- Shuts the open end of a machine's hollow cross beam against chips and dust.
- The beam is a steel tube, 250 wide and 300 high outside, with 16 mm corner radii.
- Datum: the middle of the tube's end face.
- M5 threads in the tube's walls, all 11 in from the end: two in the top, 15 either side of the middle, and one halfway up each side. The underside has none.
- Rail seats on one side of the tube begin 25 in from the end; so does a welded pad on the underside, at one end of the beam only.
- A moving guard passes 75 beyond the end and can bow 22 inward.
- The beam accelerates at up to 8 m/s²; there is no other load.
- Both ends of the beam need one: 24 a year.

A shallow pan that slips over the tube covers the sawn edge as well as the hole. I make it from 1.5 mm DC01, cut by laser and folded on four sides, 253 x 303 inside. A tube of this size may be 0.6% over, which is 1.5 in width and 1.8 in height, and a pan of 250 x 300 then won't go on. With 0.2 more for paint, this one still has at least 1 to spare on the largest tube. On a tube of true size the lips stand 1.5 off all round. So plain M5 washers, 1 thick, are slipped in behind the lip at each screw, as many as the gap takes; without them the screws would draw the lips in and bulge the floor.

The lips are 23.5 deep overall. The pan's floor stands 1.5 off the tube's end, so a sawn end that isn't quite square doesn't hold it away. The lips then lap 20.5 over the tube, and the screw holes, 11 in from the end, sit near their middle. That leaves 4.5 to the rail seats and the pad, so the pad's weld on that edge may have a leg of 4 at most. The whole cover adds only 3 to the beam's length, far inside the guard's path.

The corners stay open: each lip stops short of the next, which avoids welding and clears the bends. By themselves they would also let dust in: the tube's rounded corners leave gaps over 8 wide there, and the 1.5 slit at the tube's end leads on inside. So a self-adhesive strip of soft, open-celled sponge, 10 wide and 3 thick, runs all round the floor against the lips, and the tube's end squeezes it to 1.5. At about 5 kPa that takes a push of some 42 N while the screws go in; a firm closed-celled strip would take hundreds. Four 5.5 holes match the threads in the top and sides. They are even about the upright middle line, so the same piece fits either end.

CAD program (build123d, mm):

```python
"""Beam cover. A pan over the beam's end: z runs from its outer face toward the beam, y is up."""

import math
from itertools import pairwise
from build123d import *

BEAM = (250, 300, 8)
BEAM_COVER_LIP, BEAM_COVER_SCREW, BEAM_COVER_TOP_XS, COVER_T = 22, 11, (-15, 15), 1.5
BEAM_COVER_PLAY = 3  # over the tube's nominal size: it may be 1.8 larger, and is painted
THREADS = {3: (0.5, 2.5, 3.4, 6.5, 2.5), 4: (0.7, 3.3, 4.5, 8, 3), 5: (0.8, 4.2, 5.5, 9.5, 4), 6: (1, 5, 6.6, 11, 5), 8: (1.25, 6.8, 9, 14, 6),
    10: (1.5, 8.5, 11, 18, 8), 12: (1, 11, 13, 20, 10), 20: (2.5, 17.5, 22, 33, 17)}
WAYS = {"+x": (1, 0, 0), "-x": (-1, 0, 0), "+y": (0, 1, 0), "-y": (0, -1, 0), "+z": (0, 0, 1), "-z": (0, 0, -1)}
BELOW = (Align.CENTER, Align.CENTER, Align.MAX)
CUT = Mode.SUBTRACT
SIDES = (-1, 1)


def on(way, level, points=((0, 0),)):
    """Places on the face that looks along way at that level; a point is the two other coordinates, in the order x, y, z."""
    k = "xyz".index(way[1])
    return [Location(Plane((*p[:k], level, *p[k:]), x_dir=(0, 1, 0) if k == 0 else (1, 0, 0), z_dir=WAYS[way])) for p in points]


def row(values, across=0):
    return [(v, across) for v in values]


def drill(places, d, depth):
    with Locations(*places):
        Cylinder(d / 2, depth, align=BELOW, mode=CUT)


def clear(places, thread, depth, sunk=0):
    """Clearance holes, counterbored so deep."""
    drill(places, THREADS[thread][2], depth)
    if sunk:
        drill(places, THREADS[thread][3], sunk)


def outline(plane, points):
    """A polygon; a third number in a point rounds that corner."""
    with BuildSketch(plane) as section:
        Polygon(*(p[:2] for p in points), align=None)
        for x, y, r in (p for p in points if len(p) == 3):
            fillet(section.vertices().sort_by_distance((x, y, 0))[0], r)
    return section.sketch


def folded(plane, points, t, radius=None):
    """Section of a sheet along its middle line, bent at that inner radius or at one thickness."""
    line = [Vector(p) for p in points]
    normals = [(b - a).normalized().rotate(Axis.Z, 90) for a, b in pairwise(line)]
    mitres = [normals[0], *((m + n) / (1 + m.dot(n)) for m, n in pairwise(normals)), normals[-1]]
    turns = [0, *(math.copysign(1, m.cross(n).Z) for m, n in pairwise(normals)), 0]
    faces = [[(*tuple(p + m * side * t / 2)[:2], *([(radius or t) + t * (1 - side * turn) / 2] if turn else []))
        for p, m, turn in zip(line, mitres, turns)] for side in SIDES]
    return outline(plane, faces[0] + faces[1][::-1])


def channel(plane, w, heights, t, radius=None):
    """A folded U, w wide outside, that stands on 0; a negative height folds down, none leaves that side flat."""
    z = math.copysign(t / 2, sum(heights))
    legs = [[(s * (w - t) / 2, z), (s * (w - t) / 2, h)] if h else [(s * w / 2, z)] for s, h in zip(SIDES, heights)]
    return folded(plane, legs[0][::-1] + legs[1], t, radius)


def pan(length, width, ends, sides, t):
    """A sheet folded at its two ends and its two sides, with open corners."""
    extrude(channel(Plane.XZ, length, ends, t), width / 2 - 2.2 * t, both=True)
    extrude(channel(Plane.YZ, width, sides, t), length / 2 - 2.2 * t, both=True)


with BuildPart() as cover:
    # the tube's end stands COVER_T off the floor, and squeezes a sponge strip there
    w, h, z = BEAM[0] + BEAM_COVER_PLAY + 2 * COVER_T, BEAM[1] + BEAM_COVER_PLAY + 2 * COVER_T, 2 * COVER_T + BEAM_COVER_SCREW
    pan(w, h, (BEAM_COVER_LIP + COVER_T,) * 2, (BEAM_COVER_LIP + COVER_T,) * 2, COVER_T)
    clear(on("+y", h / 2, row(BEAM_COVER_TOP_XS, z)) + on("+x", w / 2, [(0, z)]) + on("-x", -w / 2, [(0, z)]), 5, COVER_T)

result = cover.part
```
